Each phase of an 8 mm stepper needs an inner pole piece; with two phases a motor that makes 1,000,000 a year. Datum: the motor axis and the piece's back face, which lies against its twin. The magnet is 4.1 mm across with ten poles. Five pole teeth must stand round it, meshing with five on an outer steel cup that reach to 1.5 mm from the datum face. The twin is the same piece turned end for end about the terminal direction, and its teeth must land 18° away. The coil's inside diameter is 5.9 mm. The cup is 7.4 mm inside and 8 mm outside, with a window 5.6 mm wide on the terminal side; the piece has to key the cup there and be welded to it. A resin block 4.4 mm wide passes through the window, with pins that start 3.5 mm from the axis.

Turning the piece over mirrors its tooth angles, so teeth set 9° off the terminal direction land 18° from the twin's. One die serves both phases.

It is stamped from 0.3 mm soft galvanised strip, and the teeth are bent up from the metal of the centre hole. They stand on a 4.4 mm bore, 0.15 mm from the magnet, and are 2.3 mm high, which meshes them 0.8 mm with the cup's. A tooth takes 2.4 mm of the 2.75 mm between its bend and the centre, so there is little left to lengthen it. Each tapers from 1.5 to 0.25 mm, which lets five tips fit round the centre in the flat blank.

The rim is 7.36 mm, close inside the cup. Two lugs, 5.5 mm across their outer edges, fill the window's width and reach the cup's outer surface. Between them a flat at 3.3 mm keeps the steel 0.2 mm short of the pins.

CAD program (OpenSCAD, mm):

```openscad
// Inner yoke.

$fn = 96;
eps = 0.01;

CAN_D = 8;
SLIP = 0.1;  // clearance of the pieces that only locate
YOKE_T = 0.3;  // cups and inner yokes
WINDOW_W = 5.6;
BORE = 4.4;  // across the claws
CLAWS = 5;  // on each yoke: 10 poles, 20 steps of 18 degrees
POLE = 180 / CLAWS;
YOKE_PHASE = POLE / 4;  // turned end for end, a yoke stands half a pole from its twin
// as long as the centre hole's metal gives: the combs mesh by 0.8
CLAW_H = 2.3;
CLAW_ROOT = 1.5;
CLAW_TIP = 0.25;
CLAW_BEND = 0.25;
CLAW_KNEE = YOKE_T + CLAW_BEND;  // where a claw's bend ends
CLAW_FOOT = BORE / 2 + CLAW_KNEE;  // where a claw's bend starts
OPENING_D = 5.9;  // between the claws
YOKE_D = 7.36;
YOKE_FLAT = 3.3;
KEY_OUT = (WINDOW_W - SLIP) / 2;  // the yokes' lugs key both cups by the window's edges
BLOCK_W = 4.4;

function arc(r, from, to, n) =
    [for (i = [0:n]) let (a = from + (to - from) * i / n) r * [cos(a), sin(a)]];

// Side view of a claw, x outwards and y up, with a foot that reaches into the plate.
module claw_side() {
    foot_end = CLAW_FOOT + CLAW_BEND;
    bend = [CLAW_FOOT, CLAW_KNEE];
    polygon(concat(
        [[foot_end, 0]],
        [for (p = arc(CLAW_KNEE, 270, 180, 24)) bend + p],
        [[BORE / 2, CLAW_H + eps], [BORE / 2 + YOKE_T, CLAW_H + eps]],
        [for (p = arc(CLAW_BEND, 180, 270, 24)) bend + p],
        [[foot_end, YOKE_T]]
    ));
}

// One pole tooth on the +x side, bent up from a plate that lies on z = 0.
module claw() {
    root = CLAW_ROOT / 2;
    tip = CLAW_TIP / 2;
    intersection() {
        rotate([90, 0, 0])
            linear_extrude(CLAW_ROOT + 2 * eps, center = true)
                claw_side();
        rotate([90, 0, 90])
            linear_extrude(YOKE_D / 2)
                polygon([
                    [-root, -eps], [root, -eps], [root, CLAW_KNEE],
                    [tip, CLAW_H], [-tip, CLAW_H], [-root, CLAW_KNEE]
                ]);
    }
}

function on_circle(d, y) = [sqrt(d * d / 4 - y * y), y];

// Rim of the inner yoke from one lug across the flat to the other.
side = [
    on_circle(YOKE_D, KEY_OUT),
    on_circle(CAN_D, KEY_OUT),
    on_circle(CAN_D, BLOCK_W / 2),
    [YOKE_FLAT, BLOCK_W / 2]
];
lugs = concat([for (p = side) [p[0], -p[1]]], [for (i = [3:-1:0]) side[i]]);

module yoke_outline() {
    start = asin(KEY_OUT / (YOKE_D / 2));
    rim = arc(YOKE_D / 2, start, 360 - start, 96);
    polygon(concat(lugs, [for (i = [1:len(rim) - 2]) rim[i]]));
}

module yoke() {
    linear_extrude(YOKE_T)
        difference() {
            yoke_outline();
            circle(d = OPENING_D);
        }
    for (i = [0:CLAWS - 1])
        rotate([0, 0, YOKE_PHASE + i * 360 / CLAWS])
            claw();
}

yoke();
```
